The number ring of a dartboard needs its noughts, for 10 and 20: two a board, 12,000 a year. They must read clearly from about 2.4 m.

The ring is a hoop of 2 mm mild steel wire, 216.5 mm in centreline radius, lying on the board's face. Each numeral is centred at 207 mm radius and resistance welded on the hoop's front. In 20 the nought's head lies across the hoop; in 10, which is read from the other side, its foot does. Scoring wires end at 182 mm and the board's rim is at 226 mm. The neighbouring digit in 20 is centred 15.5 mm away and is 12 mm wide. Owners grip the ring when they turn it, and darts sometimes hit it.

Wire bent to an open outline welds directly to the hoop and reads well against a dark face. I use 1.6 mm mild steel wire, which welds easily, and tumble and zinc plate it.

The shape is two 5.5 mm half circles joined by straights, 11 x 22 mm on the centreline and 12.6 x 23.6 mm overall. At 207 mm radius it spans about 195 to 219 mm, between the scoring wires and the rim. In 20 it leaves 3.2 mm to the other digit, so the two stay distinct.

The hoop crosses the nought 9.5 mm from its middle, on one of the rounded ends. That gives two crossings and so two welds, which keep it from twisting. The head and foot are alike, so one piece serves both numbers.

The wire's ends meet in one of the straight sides with a 0.5 mm gap. It is away from both possible weld positions and invisible from the throwing line.

The model, in CadQuery:

```python
"""Numeral 0."""

import cadquery as cq

NUMERAL_WIRE = 1.6

# bent wire, 22 high
path = (
    cq.Workplane("XY")
    .moveTo(5.5, -5)
    .lineTo(5.5, 5.5)
    .threePointArc((0, 11), (-5.5, 5.5))
    .lineTo(-5.5, -5.5)
    .threePointArc((0, -11), (5.5, -5.5))
    .wire()
)

result = (
    cq.Workplane("XZ", origin=(5.5, -5, 0))
    .circle(NUMERAL_WIRE / 2)
    .sweep(path)
)
```
